In a toy's gearbox this wheel takes the last 4:1 step and turns a 2 mm steel spindle, knurled where the wheel sits, with 20 mN m in use and 75 mN m when a child holds the toy's wheels. Its partner has 10 teeth of module 0.5 with a profile shift of +0.35, stands 12.44 mm away and spans 0.6 to 3.8 mm above the case floor, where a larger wheel on the same pin begins.

Four to one on 10 teeth means 40 teeth. They are shifted by -0.35 to match the pinion, which keeps the centre distance near 12.5 mm. The outside diameter comes to 20.6 mm.

At 75 mN m the teeth carry 75 / 10 = 7.5 N. With a 2.3 mm face and a form factor of about 0.3, that is 7.5 / (2.3 x 0.5 x 0.3) = 22 MPa, which acetal bears. It also runs quietly with little grease, and injection moulding gives the teeth directly.

The toothed disc lies wholly within the pinion's length and stays 0.5 mm under the larger wheel. Below it a 5 mm hub stands out by 0.9 mm, so that only the hub can touch the floor of the case. The hub also lengthens the press fit, to 2.6 mm between the lead-ins. The bore is 1.92 mm, with lead-ins, and the knurl bites into it; its grip at stall is to be tested.

CAD program (CadQuery, mm):

```python
"""Output gear. z = 0 is the hub's lower end, 0.1 mm above the case floor."""

import math
import cadquery as cq

HUB_D = 5
PRESS_D = 1.92
MODULE = 0.5
WHEEL_TEETH = 40
SHIFT = 0.35
BACKLASH = 0.14
PINION_FACE, WHEEL_FACE = 3.2, 2


def gear_outline(plane, module, teeth, shift=0, addendum=1):
    """Involute teeth of 20 degrees, the first one on +x."""
    angle, pitch = math.radians(20), module * teeth / 2
    base, root, tip = pitch * math.cos(angle), pitch - (1.25 - shift) * module, pitch + (addendum + shift) * module
    involute = lambda a: math.tan(a) - a
    thickness = module * (math.pi / 2 + 2 * shift * math.tan(angle)) - BACKLASH / 2
    half = lambda r: thickness / (2 * pitch) + involute(angle) - involute(math.acos(min(base / r, 1)))
    start = max(base, root)
    mid = start + 0.4 * (tip - start)

    def at(k, r, s):
        a = 2 * math.pi * k / teeth + s * half(r)
        return r * math.cos(a), r * math.sin(a)

    outline = plane
    for k in range(teeth):
        first = at(k, min(root, start), -1)
        outline = outline.lineTo(*first) if k else outline.moveTo(*first)
        if root < base:
            outline = outline.lineTo(*at(k, start, -1))
        outline = (
            outline.threePointArc(at(k, mid, -1), at(k, tip, -1))
            .lineTo(*at(k, tip, 1))
            .threePointArc(at(k, mid, 1), at(k, start, 1))
        )
        if root < base:
            outline = outline.lineTo(*at(k, root, 1))
    return outline.close()


def bore(d, z0, z1):
    """A gear's or wheel's bore, with a lead-in at each end."""
    return (
        cq.Workplane("XZ")
        .polyline([(0, z0), (d / 2 + 0.2, z0), (d / 2, z0 + 0.3), (d / 2, z1 - 0.3), (d / 2 + 0.2, z1), (0, z1)])
        .close()
        .revolve(360, (0, 0), (0, 1))
    )


hub = cq.Workplane("XY").circle(HUB_D / 2).extrude(PINION_FACE)
wheel = gear_outline(
    cq.Workplane("XY", origin=(0, 0, PINION_FACE - WHEEL_FACE - 0.3)), MODULE, WHEEL_TEETH, -SHIFT
).extrude(WHEEL_FACE + 0.3)

result = hub.union(wheel).cut(bore(PRESS_D, 0, PINION_FACE))
```
